Lower half of a toy robot's foot. Datum: floor under the ankle; y rearward, z up, in mm.

- Ankle pin, 3 mm, at y = 0, z = 25, must turn. Guide pin, 2.95 mm, at y = 9, z = 25, must stay fixed.
- Between the pins' supports the leg needs 12 clear; outside them it begins 8.45 from the middle.
- Two free rollers at y = -27 and 28.5, axis z = 6: tyres 12 across, 6 wide, on 3.5 mm trunnions reaching 8.5 either side. They drop in from above.
- A 12 × 6 rubber pad comes down to the floor at y = 0, swinging 2.6 fore and aft. It sits 2.1 off the middle, toward the other foot; with its holder it reaches 5.1 to that side and 4.9 to the other.
- The toe cap lands at z = 4.5 on an outline 42.6 × 84.8; its bosses, 4.5 across, end at z = 5.5 at y = -13 and 17.5, piloted for 2.3 mm screws. Its ribs stop the trunnions from rising, at z = 7.9.
- Loads: 110 N press, 90 N pull at the ankle.
- 400,000 a year.

The ankle's supports and the rollers' seats lie on the same two lines, so I join them: two upright cheeks run along the foot from roller to roller, 6.3 to 8.1 mm from its middle, on a shallow tray with a 1.5 mm floor. A press goes from the pin through the cheeks and the tray to the toe cap's two screws, and through the cap down on to the trunnions; the cheeks' open slots only keep the rollers in place.

At 110 N the ankle pin presses on the cheeks with 110/(2 × 1.8 × 3) = 10 MPa. A 90 N pull shears the 2.2 mm above the holes over four planes, 90/16 = 6 MPa. The rollers push the toe cap up, so its screws carry the press too: the front one takes 110 × 17.5/30.5 = 63 N, which shears the 1.6 mm floor under its 4.4 mm head at 63/22 = 3 MPa. It also bends the tray across the 2.7 mm from the screw's boss to each cheek: 63/2 × 2.7 = 85 N mm on a strip 12.4 mm wide and 1.5 mm thick, 85/4.65 = 18 MPa. ABS yields near 40 MPa and stands all four.

The trunnions lie in slots open at the top, 3.75 mm wide, so the rollers drop in and the toe cap can shut them in. The ankle hole is 3.12 mm for turning, the guide hole 2.9 mm for a press fit. These holes run across the mould and need a slide on each side.

The middle opening is 17.6 mm long, for the pad and its swing. The underside clears the floor by 1.5 mm. Screws go up from below in sunk wells.

CAD program (CadQuery, mm):

```python
"""Sole. Two cheeks along it carry the ankle, and keep the rollers in place in open seats; a rubber pad comes through its middle."""

import math
import cadquery as cq

HIP_HEIGHT = 75
LEG_LENGTH = 50  # hip to ankle
ANKLE_HEIGHT = HIP_HEIGHT - LEG_LENGTH
GUIDE_OFFSET = 9  # short side of the parallelogram that keeps each sole level
THIN = 1.5
DRAFT = 0.7
SMALL_BOSS, SMALL_CLEAR, SMALL_WELL, SMALL_TUBE = 4.6, 2.6, 5, 7.2
WELL_FLOOR = 1.6
SPIGOT, CLOSE_PLAY = 1.2, 0.12  # the toe cap's bosses stand this far into the sole; the ankle pin turns with this play
PIN_GRIP = 0.05
SLOT_PLAY = 0.25  # a moulded pin in a moulded slot
GUIDE_EYES = (4, 3)
EYE_PLAY = 0.05
ANKLE_PIN = (3, 40)
FOOT = [(0, -46.8), (10.5, -44.6), (18, -37), (21.2, -25), (21.3, -9), (19.8, 9), (16.8, 26), (10, 35.9), (0, 38)]  # the heel is long enough to stand on a 10 degree slope
SOLE_TOP, SOLE_CLEAR = 4.5, 1.5
FOOT_SCREWS = [(0, -13), (0, 17.5)]
AXLES = (-27, 28.5)
TYRE_D = 12
TYRE_WIDTH = 6
TRUNNION_D = 3.5
CHEEK = (6.3, 8.1)
FOOT_PIN_D = GUIDE_EYES[1] - EYE_PLAY


def both(half):
    """A whole outline from its right half."""
    return half + [(-x, y) for x, y in half[::-1] if x]


def spline(points, z=0):
    return cq.Edge.makeSpline([cq.Vector(x, y, z) for x, y in points], periodic=True)


def inset(points, by):
    """The points of a smooth outline, moved inward."""
    edge = spline(points)
    moved, along = [], 0  # the spline's parameter runs with the chords between its points
    for (x, y), after in zip(points, points[1:] + points[:1]):
        way = edge.tangentAt(along, mode="parameter")
        moved.append((x - by * way.y, y + by * way.x))
        along += math.dist((x, y), after)
    return moved


def loft(points, sections):
    """A body through the outline's insets, each at its height."""
    return cq.Solid.makeLoft([cq.Wire.assembleEdges([spline(inset(points, by), z)]) for by, z in sections])


def boss(at, d, tip, root):
    """A round of diameter d at its tip, growing toward its root."""
    length = abs(root - tip)
    grow = length * math.tan(math.radians(DRAFT))
    return cq.Solid.makeCone(d / 2, d / 2 + grow, length, cq.Vector(*at, tip), cq.Vector(0, 0, root - tip))


def bore(at, d, z0, z1, lead=0.3):
    """A hole from its mouth at z0, with a lead-in."""
    way = math.copysign(lead, z1 - z0)
    return (
        cq.Workplane("XZ", origin=(*at, 0))
        .polyline([(0, z0), (d / 2 + lead, z0), (d / 2, z0 + way), (d / 2, z1), (0, z1)])
        .close()
        .revolve(360, (0, 0, 0), (0, 1, 0))
    )


ALONG_X = cq.Plane.named("YZ").location  # stands a shape's z along x: its x and y become y and z
HANDS = (1, -1)
SOLE_BOSS = SOLE_CLEAR + 2.4 + WELL_FLOOR


def foot_pins():
    """Place (y, z) and hole of the guide pin and the ankle pin."""
    return [((GUIDE_OFFSET, ANKLE_HEIGHT), FOOT_PIN_D - PIN_GRIP), ((0, ANKLE_HEIGHT), ANKLE_PIN[0] + CLOSE_PLAY)]


outline, floor, top, low = both(FOOT), SOLE_CLEAR + THIN, ANKLE_HEIGHT + 3.8, TYRE_D / 2 + 3
front, rear, half = AXLES[0] - 4.2, AXLES[1] + 4.2, TYRE_WIDTH / 2 + 2.6
cheek = [(front - 0.3, 2), (front, low), (-10, low), (-4, top - 2), (-2, top), (GUIDE_OFFSET + 1.8, top), (GUIDE_OFFSET + 3.8, top - 2), (GUIDE_OFFSET + 4.6, 13), (GUIDE_OFFSET + 9, low), (rear, low), (rear + 0.3, 2)]

# the tray
sole = cq.Workplane(obj=loft(outline, [(2, SOLE_CLEAR), (0.6, floor), (0, SOLE_TOP)]))
sole = sole.cut(cq.Workplane(obj=loft(outline, [(2.4, floor), (THIN, SOLE_TOP)])))

# the cheeks, growing toward their root
grow = (top - 1) * math.tan(math.radians(DRAFT))
for hand in HANDS:
    wall = (
        cq.Workplane("XZ")
        .polyline([(hand * (CHEEK[0] - grow), 1), (hand * (CHEEK[1] + grow), 1), (hand * CHEEK[1], top), (hand * CHEEK[0], top)])
        .close()
        .extrude(50, both=True)
    )
    sole = sole.union(cq.Workplane("YZ").polyline(cheek).close().extrude(10, both=True).intersect(wall))

# the screw bosses, with the well that each screw goes down and its clearance hole
for at in FOOT_SCREWS:
    sole = sole.union(cq.Workplane(obj=boss(at, SMALL_TUBE, SOLE_BOSS + SPIGOT, 2)))
well_floor = SOLE_BOSS - WELL_FLOOR
for at in FOOT_SCREWS:
    sole = sole.cut(cq.Workplane(obj=boss(at, SMALL_WELL, well_floor, 0)))
    sole = sole.cut(bore(at, SMALL_BOSS, SOLE_BOSS + SPIGOT, SOLE_BOSS))
sole = sole.cut(
    cq.Workplane("XY", origin=(0, 0, well_floor)).pushPoints(FOOT_SCREWS).circle(SMALL_CLEAR / 2).extrude(2 * WELL_FLOOR)
)

# the openings for the rollers and the pad
for y, way in ((AXLES[0], 5.8), (AXLES[1], 5.8), (0, 8.8)):
    sole = sole.cut(cq.Workplane("XY", origin=(0, y, 1)).rect(2 * half, 2 * way).extrude(floor + 0.1 - 1))

# the open seats
r, z = (TRUNNION_D + SLOT_PLAY) / 2, TYRE_D / 2
for y in AXLES:
    seat = cq.Workplane("YZ").center(y, z).circle(r).extrude(9, both=True)
    mouth = (
        cq.Workplane("YZ")
        .polyline([(y - r, z), (y + r, z), (y + r + 0.3, low), (y - r - 0.3, low)])
        .close()
        .extrude(9, both=True)
    )
    sole = sole.cut(seat.union(mouth))

# the pin holes, with their lead-ins, from outside
for hand in HANDS:
    for at, d in foot_pins():
        hole = bore(at, d, hand * (CHEEK[1] + 0.1), hand * (CHEEK[0] - 0.6), 0.4)
        sole = sole.cut(cq.Workplane(obj=hole.val().moved(ALONG_X)))

result = sole
```
